Two code cameras sit on one vertical axis in the middle of a driverless vehicle: the lower reads marks on the floor, the upper reads marks on racks. This part holds both.

Datum: the cameras' axis at the base plate's top; x across, y forward.
- Each camera is a 44 mm cube-like case of 0.14 kg, screwed by its front side, which lies at y 22.
- Camera screws, M4 x 8: x ±14, at heights of 77.5 and 132.5 mm.
- The base plate has M5 threads at x ±14, y 45, and a 50 mm hole on the axis, through which the lower camera looks.
- A belt runs by at x ±55; the cover is 170 mm above the plate.
- In a 2.1 m/s² stop the cameras may move by 0.1 mm at most.
- It goes in from above with both cameras on it. 150 a year.

Holding both cameras on one upright keeps their axes in line, whatever the plate's flatness does to the foot.

I bend it once, from 3 mm 5052, 44 mm wide like the cameras. In the hard stop 0.28 kg push with 0.6 N at a mean height of 105 mm: 0.6 × 105³ / (3 × 70,000 × 99) = 0.03 mm. The upper camera sits higher and the foot gives a little, so I reckon with 0.07 mm there, still within the 0.1 mm.

The foot points forward, away from the cameras, so the hole below the lower lens stays open but for 3 mm at its rim, and a key reaches the foot screws from above. It ends 9 mm beyond their centres. The upright is 155 mm high, which covers the upper camera's side and leaves 15 mm to the cover. Clearance holes of 5.5 and 4.5 mm allow a little adjustment.

The part in CadQuery (millimetres):

```python
"""Camera bracket. Origin: on the base plate, on the cameras' axis."""

import cadquery as cq

CLEAR = {3: 3.4, 4: 4.5, 5: 5.5, 6: 6.6, 8: 9}  # clearance holes, ISO 273 medium
SIDES = (-1, 1)  # left, right
BASE_Z = 25
BASE_T = 5
FLOOR = BASE_Z + BASE_T
BRACKET_T = 3
CAMERA_W, CAMERA_H, CAMERA_Z, CAMERA_SCREWS, CAMERA_FOOT = 44, 45, (130, 140), 28, 32

CAMERA_BOLTS = [(s * CAMERA_SCREWS / 2, z + way * CAMERA_H / 2) for z, way in zip(CAMERA_Z, SIDES) for s in SIDES]
CAMERA_FEET = [(s * CAMERA_SCREWS / 2, CAMERA_W / 2 + CAMERA_FOOT - 9) for s in SIDES]

t = BRACKET_T
back = CAMERA_W / 2
front = back + CAMERA_FOOT
top = CAMERA_Z[1] + CAMERA_H - FLOOR

bracket = (
    cq.Workplane("YZ")
    .polyline([(back, 0), (front, 0), (front, t), (back + t, t), (back + t, top), (back, top)])
    .close()
    .extrude(CAMERA_W / 2, both=True)
)
# bend with an inside radius of t
bracket = bracket.edges(cq.selectors.NearestToPointSelector((0, back + t, t))).fillet(t)
bracket = bracket.edges(cq.selectors.NearestToPointSelector((0, back, 0))).fillet(2 * t)

foot_holes = cq.Workplane("XY").pushPoints(CAMERA_FEET).circle(CLEAR[5] / 2).extrude(t)
camera_holes = (
    cq.Workplane("XZ")
    .pushPoints([(x, z - FLOOR) for x, z in CAMERA_BOLTS])
    .circle(CLEAR[4] / 2)
    .extrude(-CAMERA_W)
)

result = bracket.cut(foot_holes).cut(camera_holes)
```
